A chain bracket near the top of a mast is pulled upward by its chain. This piece links the bracket to the mast's top cross-tie, so that the tie shares the load.

Measured from the fork face (x), the centreline (y) and the floor (z):

- Bracket top at z 1,815, its rear edge at x 395. Cross-tie underside at z 1,930; the tie is 20 thick, from x 375 to 395.
- The chain is at x 335, y 200. Its anchor head reaches x 348.
- An oil pipe crosses behind, with its front at x 397.
- A hose block on one side comes out to y 169.
- Thrust: up to the chain's full 9.3 kN, repeated at every lift.
- Two per truck, 1,200 a year.

The pull is upward, so this link works as a short strut, not as a tie. A plain rectangle of S355 plate, laser cut, bevelled at both ends and welded there, is enough.

Its 115 length is the gap between bracket and cross-tie. It is 20 thick, like the cross-tie, so both faces run straight on and the thrust passes without an offset. A thicker piece would reach the pipe, which is only 2 behind.

It is 30 wide and centred on the chain at y 200, so the thrust adds no sideways twist. It keeps 16 from the hose block.

The stress is 9,300 / (30 x 20) = 16 MPa. At 115 long and 20 thick it is too stocky to buckle. The low stress suits welds that are loaded at every lift.

With square ends, only the front one of the four 30 long end edges, on the bracket, would have a corner for a fillet: both wide faces run flush into the cross-tie, and the rear one is flush with the bracket's edge. So the other three have a bevel of 8 x 45 degrees for butt welds, and the fourth has the same, so that the piece fits either way up. A land of 4 is left between the bevels to set the length. With 6 of each 8 counted as throat, the welds at each end carry 9,300 / (2 x 30 x 6) = 26 MPa.

CAD program (build123d, mm):

```python
"""Anchor hanger.

Here x runs across the truck from the chain's centre, y is the height above the floor, and z runs rearward from the cross-tie's front face (the brief's x 375).
"""

import math
from build123d import *

TOP_TIE_Z = 1930
TIE_T = 20
ANCHOR_Z, LUG_T = 1790, 25
WELD_BEVEL = 8  # at 45 degrees, for butt welds where the faces run flush and a fillet has no corner


def rounded_path(points, radii, closed):
    """Lines through the points, with an arc of its radius at each corner."""
    points, edges, spans = [Vector(p) for p in points], [], []
    for k, (p, r) in enumerate(zip(points, radii)):
        if not r:
            spans.append((p, None, p))
            continue
        u, v = (points[k - 1] - p).normalized(), (points[(k + 1) % len(points)] - p).normalized()
        half = math.acos(u.dot(v)) / 2
        spans.append((p + u * (r / math.tan(half)), p + (u + v).normalized() * (r / math.sin(half) - r), p + v * (r / math.tan(half))))
    for k, (start, middle, end) in enumerate(spans):
        if middle is not None:
            edges.append(Edge.make_three_point_arc(start, middle, end))
        if (closed or k + 1 < len(spans)) and (end - spans[(k + 1) % len(spans)][0]).length > 1e-6:
            edges.append(Edge.make_line(end, spans[(k + 1) % len(spans)][0]))
    return Wire(edges)


def anticlockwise(points):
    area = sum(a[0] * b[1] - a[1] * b[0] for a, b in zip(points, points[1:] + points[:1]))
    return points if area > 0 else points[::-1]


def sketch(points, z=0):
    """A face through corners (x, y) or (x, y, radius)."""
    points = anticlockwise(list(points))
    return Face(rounded_path([(*p[:2], z) for p in points], [p[2] if len(p) > 2 else 0 for p in points], True))


def rectangle(x0, x1, y0, y1, r=0):
    return [(x0, y0, r), (x1, y0, r), (x1, y1, r), (x0, y1, r)]


with BuildPart() as p:
    extrude(sketch(rectangle(-15, 15, ANCHOR_Z + LUG_T, TOP_TIE_Z)), TIE_T)
    chamfer(p.edges().filter_by(Axis.X), WELD_BEVEL)  # the four 30 long end edges

result = p.part
```
